A servo's small brushed motor needs its pinion. The shaft is 1.5 mm, knurled, and ends 4.3 mm above the motor's mounting face; a fixed boss on the motor takes up the first 0.8 mm.

The pinion drives a brass wheel of 53 teeth, module 0.3, shift -0.42, at 9.45 mm centres. The wheel's teeth are thinned by 0.05 mm, which gives the pair all its backlash. That wheel is 1 mm thick, lies 3 to 4 mm above the mounting face and can float up by 0.15 mm. Round the shaft there is a well of 4.4 mm diameter.

Stall torque is 11.5 mN m, free speed 15,100 rpm, and the motor reverses often. The teeth are greased at assembly. We need 50,000 a year, and nobody should have to glue or pin anything.

Centres and wheel call for 10 teeth at module 0.3. So few teeth are undercut unless they are shifted by about 0.41, so I take +0.42, which also matches the wheel.

The load is small: 11.5 / 1.5 = 7.7 N at the teeth. Brass C360 is enough, and it turns, drills and hobs quickly from bar.

A 1.45 mm bore presses onto the 1.5 mm knurled shaft, and the knurl bites into the brass, so no glue or pin is needed. Between bore and tooth roots (2.5 mm) 0.53 mm remains.

At 2.1 mm long and flush with the shaft's end, the pinion reaches from 2.2 to 4.3 mm. It covers the wheel's full face even when the wheel floats up, and stays clear of the motor's boss.

The part in build123d (millimetres):

```python
"""Motor pinion. Its lower end is at z = 0, which lies 2.2 mm above the motor's mounting face."""

from collections import namedtuple
from math import acos, cos, pi, radians, sin, tan
from build123d import *

Gear = namedtuple("Gear", "module teeth shift backlash pressure_angle", defaults=(0.02, 20))
motor_pinion = Gear(0.3, 10, 0.42, 0)


def tip_d(gear):
    return gear.module * (gear.teeth + 2 + 2 * gear.shift)


def root_d(gear):
    return gear.module * (gear.teeth - 2.5 + 2 * gear.shift)


motor_pinion_l = 2.1
motor_pinion_bore = 1.45


def polar(r, angle):
    return r * cos(angle), r * sin(angle)


def flank(gear, top_d, points):
    """Radius and half the tooth's angle along an involute flank, from its foot to the diameter top_d."""
    pitch_r, pressure = gear.module * gear.teeth / 2, radians(gear.pressure_angle)
    base_r = pitch_r * cos(pressure)
    thickness = gear.module * (pi / 2 + 2 * gear.shift * tan(pressure)) - gear.backlash
    involute = lambda angle: tan(angle) - angle
    foot = max(base_r, root_d(gear) / 2 + 0.35 * gear.module)
    radii = [foot + (top_d / 2 - foot) * (k / (points - 1)) ** 1.5 for k in range(points)]
    return [(r, thickness / 2 / pitch_r + involute(pressure) - involute(acos(min(base_r / r, 1)))) for r in radii]


def toothed(gear):
    """The outline of a spur gear with rounded roots and a tooth on +X."""
    side, root_r, pitch = flank(gear, tip_d(gear), 5), root_d(gear) / 2, 2 * pi / gear.teeth
    (foot_r, foot), (tip_r, tip) = side[0], side[-1]
    with BuildLine(mode=Mode.PRIVATE) as tooth:
        for hand in (-1, 1):
            Spline(*[polar(r, hand * half) for r, half in side])
        ThreePointArc(polar(tip_r, -tip), (tip_r, 0), polar(tip_r, tip))
        ThreePointArc(polar(foot_r, foot), polar(root_r, pitch / 2), polar(foot_r, pitch - foot))
    return Face(Wire([place * edge for place in PolarLocations(0, gear.teeth) for edge in tooth.edges()]))


with BuildPart() as part:
    extrude(toothed(motor_pinion), amount=motor_pinion_l)
    Hole(motor_pinion_bore / 2)

result = part.part
```
